- Keeps the rear support ball of a small robot in place. Heights are from the table, radii from the ball's upright axis.
- Ball: steel, 12 mm, 7 g, centre at 6 mm. It must turn freely every way and stay in when the robot is picked up.
- A separate dome above the ball carries the robot's weight. It is round, 9.55 mm in radius at its lower end at 9.2 mm, and widens evenly to 9.8 mm under a flange of 10.8 mm radius and 1.2 mm thickness on top. This part also holds it up against the robot's floor.
- Robot's floor: flat at 21.8 mm, with holes for 2.9 mm screws 16.5 mm to each side.
- Sideways it takes only the ball's rolling drag.
- Runs on paper and desks, with some dust. 20,000 a year.

Since the dome bears the weight, the cup only has to guide the ball and catch it. Acetal suits this: it slides well on steel without oil, which would mark the paper. The cup is injection moulded.

Its mouth is 11.4 mm across, narrower than the ball. When the robot is lifted, the ball sinks about 0.4 mm and rests on the lip. Above the mouth the socket leaves 0.2 mm round the ball. The lip ends 3.7 mm above the table.

The wall is 2 mm thick and its bore fits the dome. A recess in the top takes the dome's flange, so the two screws clamp cup and dome to the floor together. They pass through ears on a 2 mm flange. The ball and dome go in from above, before the cup is screwed on.

The model, in build123d:

```python
"""Ball cup."""

import math
from build123d import *

DRAFT = 1
THIN = 1.8  # floor round the socket
ROOT_R = 0.6  # in inside corners
GAP = 0.2  # round the ball; half of it round the dome's flange
CLEAR_D = 3.2
FLOOR_Z = 21.8
SEAT_T = 2
BALL_D = 12
CUP_R = 11.8
CUP_Z = 3.7
CUP_KNEE_Z = 5.8
CUP_LIP_R = 7.8
CUP_EAR_X, CUP_EAR_D, CUP_BORE_R, CUP_MOUTH_R = 16.5, 8, 9.8, 5.7
SEAT_FLANGE_R = 10.8
SEAT_FLANGE_T = 1.2


def tan(degrees):
    return math.tan(math.radians(degrees))


def turned(outline):
    """A solid of revolution about z through (radius, z) points."""
    with BuildPart(mode=Mode.PRIVATE) as body:
        with BuildSketch(Plane.XZ):
            Polygon(*outline, align=None)
        revolve(axis=Axis.Z)
    return body.part


def post(diameter, z0, z1, draft=DRAFT):
    """A round boss or pin of that diameter at z0, which widens toward z1."""
    return turned([(0, z0), (diameter / 2, z0), (diameter / 2 + abs(z1 - z0) * tan(draft), z1), (0, z1)])


top, under, socket = FLOOR_Z, FLOOR_Z - SEAT_T, BALL_D / 2 + GAP
with BuildPart() as cup:
    with BuildSketch(Plane.XZ) as section:
        Polygon((CUP_MOUTH_R, CUP_Z), (CUP_MOUTH_R + 0.9, CUP_Z), (CUP_LIP_R, CUP_KNEE_Z), (CUP_R - 0.15, CUP_KNEE_Z), (CUP_R + 0.15, top), (CUP_BORE_R + 0.15, top),
                (CUP_BORE_R - 0.1, CUP_KNEE_Z + THIN), (socket + 0.1, CUP_KNEE_Z + THIN), (socket, CUP_Z + 1.2), align=None)
        fillet(section.vertices().filter_by_position(Axis.X, CUP_BORE_R - 0.2, CUP_BORE_R), ROOT_R)
        fillet(section.vertices().filter_by_position(Axis.X, CUP_R - 0.2, CUP_R), 2)
    revolve(axis=Axis.Z)
    with BuildSketch(Plane.XY.offset(under)):  # flange
        Circle(CUP_R + 1)
        SlotCenterToCenter(2 * CUP_EAR_X, CUP_EAR_D)
        Circle(CUP_BORE_R + 1, mode=Mode.SUBTRACT)
        with GridLocations(2 * CUP_EAR_X, 0, 2, 1):
            Circle(CLEAR_D / 2, mode=Mode.SUBTRACT)
    extrude(amount=SEAT_T)
    add(post(2 * SEAT_FLANGE_R + GAP, top - SEAT_FLANGE_T, top, 10), mode=Mode.SUBTRACT)

result = cup.part
```
